Behind the sealing disc of a 25 mm piston we need a second half that carries a magnet ring, a guide band and the end of the return spring. Datum is its front face, clamped flat against the disc.

The magnet is 24 mm outside, 22 mm inside and 2.5 mm long. The split band is 4 mm wide and runs on a 21.9 mm seat. Both go on from the front, where the disc then keeps them. The rod's shank is 6.96 mm. A sleeve 16.8 mm across is clamped against the half from behind with about 3.3 kN.

The spring is 19.5 mm outside and 13.8 mm long when solid, and must keep 5.5 mm free. With the rod in, its other foot lies 12.8 mm beyond the face of a bumper ring, 20.9 to 22.9 mm across, that stops you. With the rod out that bumper is 57.9 mm from the datum, and the stroke is 50 mm.

The bumper pushes back with up to 387 N. Make 3,000 a year; nothing metal may rub on the bore.

Stroke and bumper fix the length at 7.9 mm. The spring needs 13.8 + 5.5 = 19.3 mm with the rod in and finds 12.8 mm outside this piece, so its seat must be at least 6.5 mm deep. That makes the half a cup. I bore it 6.9 mm deep and leave a 1 mm floor, which is enough because the floor is clamped between disc and sleeve.

The hub is 21.9 mm across and 6.7 mm long: magnet, band and 0.2 mm of end play. Behind it a rim, 24 mm across and 1.2 mm thick, holds the band and meets the bumper. It clears the bore by 0.5 mm a side.

The spring's seat is 20.3 mm across, 0.4 mm a side round the coils. That leaves a 0.8 mm wall under the rings. The bumper's 387 N spread over about 53 mm² of it gives 7 MPa.

It is turned from 6061-T6 bar, with hub and bore in one chucking so that the band runs true to the rod.

The model, in FreeCAD:

```python
"""Rear piston half. Its floor lies against the front half, on z = 0."""

import FreeCAD as App
import Part
from FreeCAD import Vector

EDGE = 0.3  # broken edges
SHANK_D = 7
PISTON_D = 24
MAGNET = 2.5
HUB_D, BAND = 21.9, 4  # ISO 10766 guide ring
END_PLAY, RIM = 0.2, 1.2  # of magnet and band, and the rim behind them
HUB = MAGNET + BAND + END_PLAY
CUP = HUB + RIM
SEAT_D, SEAT_FLOOR = 20.3, 1  # the spring's seat, and the floor under it


def circles(shape, diameter):
    """The round edges of that size, lowest first."""
    edges = [e for e in shape.Edges if isinstance(e.Curve, Part.Circle) and abs(2 * e.Curve.Radius - diameter) < 0.01]
    return sorted(edges, key=lambda e: e.CenterOfMass.z)


half = Part.makeCylinder(HUB_D / 2, HUB)
half = half.makeChamfer(EDGE, [circles(half, HUB_D)[0]])
half = half.fuse(Part.makeCylinder(PISTON_D / 2, RIM, Vector(0, 0, HUB))).removeSplitter()
# the spring's seat
half = half.cut(Part.makeCylinder(SHANK_D / 2, CUP))
half = half.cut(Part.makeCylinder(SEAT_D / 2, CUP - SEAT_FLOOR, Vector(0, 0, SEAT_FLOOR))).removeSplitter()
half = half.makeChamfer(EDGE, [circles(half, SEAT_D)[-1]])

result = half
Part.show(result)
```
